A fork truck lifts a palletizing robot by four steel tubes beside its base. This part joins one tube to the base. Origin: the middle of the tube's underside, y pointing away from the robot.

- Tube: 160 wide in y, 60 high, 150 long in x, wall 4, outer corner radius 8 mm. It stays on this part for good.
- Base: a flat pad from y −117 to y −33, 152 long, with three M12 threads at y −98 and x −50, 0 and 50.
- The screws must be reachable from above with the tube in place.
- Load: the robot weighs about 595 kg. On uneven forks two tubes may carry it all, which is 2.9 kN each; allow 3.4 kN upward at the origin.
- Indoors, knocked by forks.
- 1,200 a year.

A flat plate does the job: the tube is welded on one side of it and the screws stand clear on the other. I laser cut it from 12 mm S235, which welds readily to the tube.

The lift bends the plate most at the screw row. There 3,400 N × 98 mm acts on a section of 150 − 3 × 13.5 = 109.5 mm by 12 mm, which gives 127 MPa against a yield of 235.

The plate runs from y −114, just inside the pad's edge, to y 72. At 72 the tube's flat underside ends and its corner begins, which leaves a natural groove for the fillet weld.

A 114 by 100 mm window under the tube saves 1.1 kg and leaves a frame at least 16 mm wide to weld to. Corners are rounded 6 mm outside and 12 mm in the window. Powder coating follows welding.

The model, in CadQuery:

```python
"""Pocket sole. z = 0 is its underside, on the base's pad; the tube's underside, where the brief has its origin, lies at z = 12."""

import cadquery as cq

CLEAR = {3: 3.4, 4: 4.5, 5: 5.5, 6: 6.6, 8: 9, 10: 11, 12: 13.5, 16: 17.5, 20: 22}
POCKET = (150, 160, 60, 4)
POCKET_SOLE = 12
POCKET_SCREWS = [(-50, -98), (0, -98), (50, -98)]
POCKET_WINDOW = (114, 100)  # in the sole, under the tube


def centred(size, r, at=(0, 0)):
    return (
        cq.Workplane("XY", origin=(at[0], at[1], 0))
        .rect(*size)
        .extrude(POCKET_SOLE)
        .edges("|Z")
        .fillet(r)
    )


y0, y1 = -POCKET[1] / 2 - 34, POCKET[1] / 2 - 8

sole = centred((POCKET[0], y1 - y0), 6, (0, (y0 + y1) / 2))
holes = cq.Workplane("XY").pushPoints(POCKET_SCREWS).circle(CLEAR[12] / 2).extrude(POCKET_SOLE)
window = centred(POCKET_WINDOW, 12, (0, 6))

result = sole.cut(holes).cut(window)
```
